A drone's compass sits in a small round case above the canopy, away from the power cables, and this part carries it. Heights are from the canopy's top face. Below it is a pocket 3 mm deep and 11.2 mm across, with a flat 3.6 mm from the axis on the tail side; an M4 screw comes up through its floor and reaches 11 mm further. The case has a socket from 56 to 68 mm, 4.2 mm in bore, whose upper part has a flat 1.1 mm from the axis, also towards the tail. The compass must keep the nose's heading for good. A careless hand may push the case sideways with 30 N at 76 mm. It stands in the rain, and must not disturb the compass; 20 a year.

Heading is the hard requirement, so foot and stem are one piece with a flat at each end, both milled on the same side. No joint between them can turn. 6061 is non-magnetic, turns easily from bar and stands the rain uncoated.

The foot is 11 mm in diameter and drops 3 mm into the pocket with 0.1 mm of play. Its M4 thread is 12 mm deep, 1 mm more than the screw reaches.

From 6 mm up it tapers to 6 mm at a height of 48 mm, following the bending moment, which grows towards the canopy. Above that a 4 mm stem, ending at 68 mm, fills the case's socket and is bonded there.

The weakest place is where the stem's 10 mm flat begins, at 58 mm. The push gives at most 30 x 18 = 540 N mm there, on a section modulus of 3.8 mm³: about 140 MPa, half of what 6061-T6 yields at.

CAD program (CadQuery, mm):

```python
"""Mast foot."""

import math
import cadquery as cq

PITCH = {2: 0.4, 2.5: 0.45, 3: 0.5, 4: 0.7, 8: 0.75}
MAST_Z = 503
FOOT_D = 11
FOOT_TIP_D = 6
FOOT_L = 48
FOOT_SUNK, FOOT_FLAT_Y, FOOT_THREAD = 3, 3.5, 12  # a flat at each end keeps the compass on the nose's heading
STEM_D = 4
STEM_FLAT_Y = 1
STEM_FLAT_L = 10
PUCK_Z = 572
MAST_L = PUCK_Z - 1 - MAST_Z
FOOT_OUTLINE = [(FOOT_D / 2, -FOOT_SUNK), (FOOT_D / 2, 6), (FOOT_TIP_D / 2, FOOT_L), (STEM_D / 2, FOOT_L + 2), (STEM_D / 2, MAST_L)]


def half_section(points):
    """The half section (radius, z) of a round piece."""
    return cq.Workplane("XZ").polyline(points).close()


def drilled_depth(d, thread):
    return thread + 3 * PITCH[d] + 0.5


def tapped_hole(d, thread):
    """A blind tapped hole down from z = 0, with its drilled end and point."""
    core, deep = (d - PITCH[d]) / 2, drilled_depth(d, thread)
    points = [(0, 0), (d / 2, 0), (d / 2, -thread), (core, -thread), (core, -deep), (0, -deep - core * math.tan(math.radians(20)))]
    return half_section(points).revolve(360, (0, 0, 0), (0, 1, 0))


part = half_section([(0, -FOOT_SUNK), *FOOT_OUTLINE, (0, MAST_L)]).revolve(360, (0, 0, 0), (0, 1, 0))
for y, top, length in ((FOOT_FLAT_Y, 0, FOOT_SUNK), (STEM_FLAT_Y, MAST_L, STEM_FLAT_L)):
    part = part.cut(
        cq.Workplane("XY", origin=(0, y, top - length)).box(FOOT_D, FOOT_D, length, centered=(True, False, False))
    )
part = part.cut(tapped_hole(4, FOOT_THREAD).rotate((0, 0, 0), (1, 0, 0), 180).translate((0, 0, -FOOT_SUNK)))

result = part
```
